- Closes the top of the hollow base axis of a robot arm, and turns with the shoulder.
- Seat: a flat machined face round an 86 mm opening, flat out to 127 mm across, with four M4 threads on a 110 mm circle at 45°. Measure from the opening's centre.
- Two cable bundles of 14 mm pass through it at (0, 16) and (0, −16), each in a push-in grommet made for a 25 mm hole and a 5 mm plate, with a bore of 19 mm.
- A steel bar hangs below, held by two M5 screws at (22, 9) and (22, −9). Bar and cable drum weigh about 0.9 kg, and the cables tug at the drum, about 240 mm below the seat, as the axis turns.
- Metal dust falls from above.
- One per arm, 1,000 a year.

A flat plate does everything asked here except close the gaps round the cables, so it is laser cut from mild steel and painted, with no bends and no machining.

The grommets' grooves set the thickness at 5 mm. That is also ample for a hanging load of 0.9 kg. The cables' tug bends the plate more: taken as 50 N at the drum, 240 mm down, it makes 12 N m. If only a strip as wide as the bar, 30 mm less the two screw holes of 5.5 mm, bore all of it, the stress would be 12,000 / (19 × 5² / 6) = 152 MPa, and mild steel yields at 235 MPa.

The outline is a 100 mm square, which covers the 86 mm opening with 7 mm to spare at the middle of each side. Its corners reach out to the four M4 screws. A radius of 20 mm keeps them on the seat and leaves about 5 mm of metal outside each screw hole.

Between the two grommet holes stands a 7 mm web. The bar's screw holes keep nearly 8 mm from the grommet holes.

Plate and grommets alone don't keep the dust out: a 14 mm bundle in a 19 mm grommet leaves a gap of 2.5 mm all round. So each bundle gets a slit rubber sleeve, 14 mm inside, 20 mm outside and 20 mm long. It is put round the bundle once the cables are through, pushed into the grommet from above, and held by a cable tie round its upper end. Its 3 mm wall is 0.5 mm thicker than the gap, so it sits tight and its slit is pressed shut.

The part in build123d (millimetres):

```python
"""Dust cap."""

import math
from typing import NamedTuple
from build123d import *

def polar(radius, angle, centre=(0, 0)):
    return (centre[0] + radius * math.cos(math.radians(angle)), centre[1] + radius * math.sin(math.radians(angle)))


def bolt_circle(diameter, count, start=0, centre=(0, 0)):
    return [polar(diameter / 2, start + 360 * k / count, centre) for k in range(count)]


def corners(x, y, centre=(0, 0)):
    return [(centre[0] + i * x, centre[1] + j * y) for i, j in ((1, 1), (-1, 1), (-1, -1), (1, -1))]


class Sheet(NamedTuple):
    """A plate that ends at x = 0 where a flange is bent up from it; outlines are corners or a face, holes (spots, diameter, tapped)."""
    thickness: float
    outline: list
    holes: list
    corner: float = 5
    angle: float = 0
    radius: float = 0
    flange: list = []
    flange_holes: list = []
    windows: list = []


GROMMETS, DUST_CAP_SCREWS = [(0, 16), (0, -16)], bolt_circle(110, 4, 45)  # a rubber sleeve on each bundle fills its grommet
GUIDE_X = 22
GUIDE_SCREWS = [(GUIDE_X, 9), (GUIDE_X, -9)]
DUST_CAP = Sheet(5, corners(50, 50), [(GROMMETS, 25, False), (DUST_CAP_SCREWS, 4.5, False), (GUIDE_SCREWS, 5.5, False)], 20)  # it shuts the bore of axis 1


def rounded(points, radius=0):
    """A polygon, its corners rounded."""
    if sum(a[0] * b[1] - a[1] * b[0] for a, b in zip(points, points[1:] + points[:1])) < 0:
        points = points[::-1]
    face = Face(Wire.make_polygon(points))
    return face.fillet_2d(radius, face.vertices()) if radius else face


def sheet_outline(sheet, points):
    if isinstance(points, Face):
        return points
    face = rounded(points)
    return face.fillet_2d(sheet.corner, [v for v in face.vertices() if not sheet.angle or abs(v.X) > 0.01])


def fold(sheet):
    """Where the flange of a bent plate lies."""
    rise = sheet.thickness + sheet.radius
    return Pos(0, 0, rise) * Rot(0, -sheet.angle, 0) * Pos(0, 0, -rise)


sheet = DUST_CAP

legs = [(Plane.XY, sheet.outline, sheet.holes)] + [(Plane(fold(sheet)), sheet.flange, sheet.flange_holes)] * bool(sheet.angle)
with BuildPart() as plate:
    for plane, outline, holes in legs:
        with BuildSketch(plane):
            add(sheet_outline(sheet, outline))
            for spots, diameter, _ in holes:
                with Locations(*spots):
                    Circle(diameter / 2, mode=Mode.SUBTRACT)
            for window in sheet.windows:
                add(rounded(window, 2), mode=Mode.SUBTRACT)
        extrude(amount=sheet.thickness)
    if sheet.angle:
        low, high = sheet.flange[0][1], sheet.flange[-1][1]
        with BuildSketch(Plane.YZ):
            with Locations((low, 0)):
                Rectangle(high - low, sheet.thickness, align=Align.MIN)
        revolve(axis=Axis((0, 0, sheet.thickness + sheet.radius), (0, -1, 0)), revolution_arc=sheet.angle)

result = plate.part
```
